Behind each of three flaps in a light-tight cabinet, 1,500 a year, a surround must stop the flap flush with the wall, hide the gap round it and hold two 5 x 1.5 mm magnets, yet leave a gloved hand 120 x 65 mm. From the middle of the flap's lower edge, the flap is 150 mm wide and 113 mm high, the opening in the 1.5 mm wall is 152 mm wide and ends 114 mm up, a channel fills the space behind the flap up to 23 mm, and other parts begin 135 mm up. At one of the three places a 2 mm window pane is clamped on from behind by M3 studs at ±85 mm, 31 and 122 mm up.

Flap and wall are equally thick, so a flat plate against the wall's inner face stops the flap flush. It is laser cut from 1.5 mm steel with no bends, spot welded on and coated with its wall.

The plate is 184 mm wide and runs from 23 to 130 mm up, 16 mm past the opening at the sides and top, which gives room for the welds. Its window, 140 x 75 mm, is open at the bottom, where the channel takes over. That is 20 mm wider and 10 mm higher than the hand needs. The flap still overlaps the plate by 5 mm at each side and 15 mm at the top, so light has no straight way in.

The magnets are glued into 5.3 mm holes at ±55 mm, 104 mm up. They are as thick as the sheet and end flush, and near the flap's top edge they have the longest lever about its low pivot.

All three frames have the stud holes. Where no pane is fitted, the wall covers them, so one part serves everywhere.

CAD program (build123d, mm):

```python
"""Hatch frame."""

from build123d import *

T = 1.5
PIVOT_UP = 8
BAR_H = 30
FRAME_W = 184
FRAME_Y = (PIVOT_UP + BAR_H / 2, 130)
FRAME_WINDOW = (140, 98)
MAGNET_D = 5
SIDES = (-1, 1)
FLIP = Rot(180, 0, 0)
MAGNETS = [Pos(s * 55, 104, -2 * T) for s in SIDES]
PANE_STUDS = [Pos(s * 85, y, -T) * FLIP for s in SIDES for y in (31, 122)]


def block(x, y, z, mode=Mode.ADD):
    """A box between two x, two y and two z; a single number is a size about the middle."""
    spans = [s if isinstance(s, tuple) else (-s / 2, s / 2) for s in (x, y, z)]
    with Locations(tuple(sum(s) / 2 for s in spans)):
        Box(*[abs(b - a) for a, b in spans], mode=mode)


def pierce(places, size, origin=Pos(), depth=7):
    """A hole (size is a diameter) or a window through the sheet at each place."""
    with Locations(*[origin.inverse() * p for p in places]):
        if isinstance(size, tuple):
            Box(*size, 2 * depth, mode=Mode.SUBTRACT)
        else:
            Hole(size / 2, depth)


def flat(size, t, radius, window=None):
    """A rounded rectangle of sheet, or a frame of it."""
    with BuildPart() as p:
        with BuildSketch():
            RectangleRounded(*size, radius)
            if window:
                RectangleRounded(*window, 2, mode=Mode.SUBTRACT)
        extrude(amount=t)
    return p.part


def hatch_plate(t, hole):
    with BuildPart() as p:
        add(Pos(0, sum(FRAME_Y) / 2) * flat((FRAME_W, FRAME_Y[1] - FRAME_Y[0]), t, 3))
        pierce(PANE_STUDS, hole)
    return p.part


with BuildPart() as p:
    add(hatch_plate(T, 3))
    block(FRAME_WINDOW[0], (0, FRAME_WINDOW[1]), (0, T), Mode.SUBTRACT)
    pierce(MAGNETS, MAGNET_D + 0.3)

result = p.part
```
